Four microplates stand on this part while it shakes and warms them.

- Datum: its centre; x right, y back. The plates, 127.76 x 85.48 mm, are centred at (+-71, +-52).
- Plastic rails hold them. They take 2.9 mm countersunk screws from below at x = +-3.25 and +-138.75, y = +-24 and +-80.
- Four M4 screws at (+-71, +-52) fix it to posts underneath. Nothing may stand up under a plate.
- A 70 W self-adhesive heater, 224 x 148 mm, is stuck below. It has 14 mm holes round the posts, and a slot in the middle, 16 mm in x and 58 mm in y, that leaves the sensor and the four nearest rail screws free. A temperature sensor in an M4 ring lug goes at the centre.
- Spilled liquid must not creep inward along the underside. A gutter lies below, from 125 to 136 mm off the middle in x and 87 to 98 mm in y; the part circles over it at 1 mm radius.
- At most 0.9 kg and 296 x 228 mm.
- Up to 70 C; wiped with ethanol.
- 2,000 a year.

The heat must spread from the mat to the plates' outer corners, and the weight is limited. Aluminium 5 mm thick weighs 284 x 209 x 5 x 0.0027 = 800 g; steel of that thickness would be almost three times as heavy. I use 6061, laser cut and anodised black so that it stands wiping.

The M4 holes are countersunk from above, which keeps the heads below the plates. The sixteen rail holes are countersunk from below. The outer ones lie close to the rim: about 0.45 mm of metal is left beside the countersink, so they are drilled in a jig. An M4 thread at the centre takes the sensor.

A groove 2.5 mm wide and 1 mm deep runs round the underside, 264.5 x 188.5 mm outside. Liquid that creeps in from the edge lets go there. With the orbit added, the groove stays between 128.7 and 133.3 mm in x, always over the gutter.

The part in FreeCAD (millimetres):

```python
"""Platform."""

import FreeCAD as App
import Part
from FreeCAD import Vector

PLATFORM = (284, 209, 5)
NEST_X, NEST_Y = 71, 52
NESTS = [(x, y) for y in (-NEST_Y, NEST_Y) for x in (-NEST_X, NEST_X)]
NEST = (128.4, 86.3)
PLATFORM_R = 4
DRIP_GROOVE, DRIP_W, DRIP_DEPTH = (264.5, 188.5, 22), 2.5, 1  # in the platform's underside, over the gutter
M4_CLEAR = 4.5
M4_SINK = 9.2
TAPPING_CLEAR = 3.2
TAPPING_SINK = 5.6
RAIL_W = 6.5
RAIL_SCREW = 28
RAIL_BACK = 0.6  # the walls stand back so far, as a plate grows 0.75 at 70 C
FIXED_RAILS, SPRING_RAILS = (
    [
        App.Placement(
            Vector(x + s * x / NEST_X * NEST[0] / 2, y, 0),
            App.Rotation(Vector(0, 0, 1), 90 - 90 * s * x / NEST_X),
        )
        for x, y in NESTS
    ]
    for s in (-1, 1)
)
RAIL_MIDDLE = (RAIL_BACK + RAIL_W) / 2
RAIL_SCREWS = [place.multVec(Vector(RAIL_MIDDLE, s * RAIL_SCREW, 0)) for place in FIXED_RAILS + SPRING_RAILS for s in (-1, 1)]


def rounded_box(length, width, height, radius):
    """A box on z = 0, centred in x and y, with rounded upright edges."""
    box = Part.makeBox(length, width, height, Vector(-length / 2, -width / 2, 0))
    upright = [e for e in box.Edges if abs(e.CenterOfMass.z - height / 2) < 1e-6]
    return box.makeFillet(radius, upright)


def counter_sink_hole(point, direction, clear, sink):
    """A 90 degree countersink at the point, with its hole through the platform."""
    hole = Part.makeCylinder(clear / 2, PLATFORM[2], point, direction)
    return hole.fuse(Part.makeCone(sink / 2, 0, sink / 2, point, direction))


platform = rounded_box(*PLATFORM, PLATFORM_R)

length, width, radius = DRIP_GROOVE
groove = rounded_box(length, width, DRIP_DEPTH, radius)
groove = groove.cut(rounded_box(length - 2 * DRIP_W, width - 2 * DRIP_W, DRIP_DEPTH, radius - DRIP_W))
platform = platform.cut(groove)

holes = [Part.makeCylinder(2, PLATFORM[2])]  # M4 for the sensor
for x, y in NESTS:  # under the plates
    holes.append(counter_sink_hole(Vector(x, y, PLATFORM[2]), Vector(0, 0, -1), M4_CLEAR, M4_SINK))
for p in RAIL_SCREWS:
    holes.append(counter_sink_hole(p, Vector(0, 0, 1), TAPPING_CLEAR, TAPPING_SINK))

result = platform.cut(holes).removeSplitter()
Part.show(result)
```
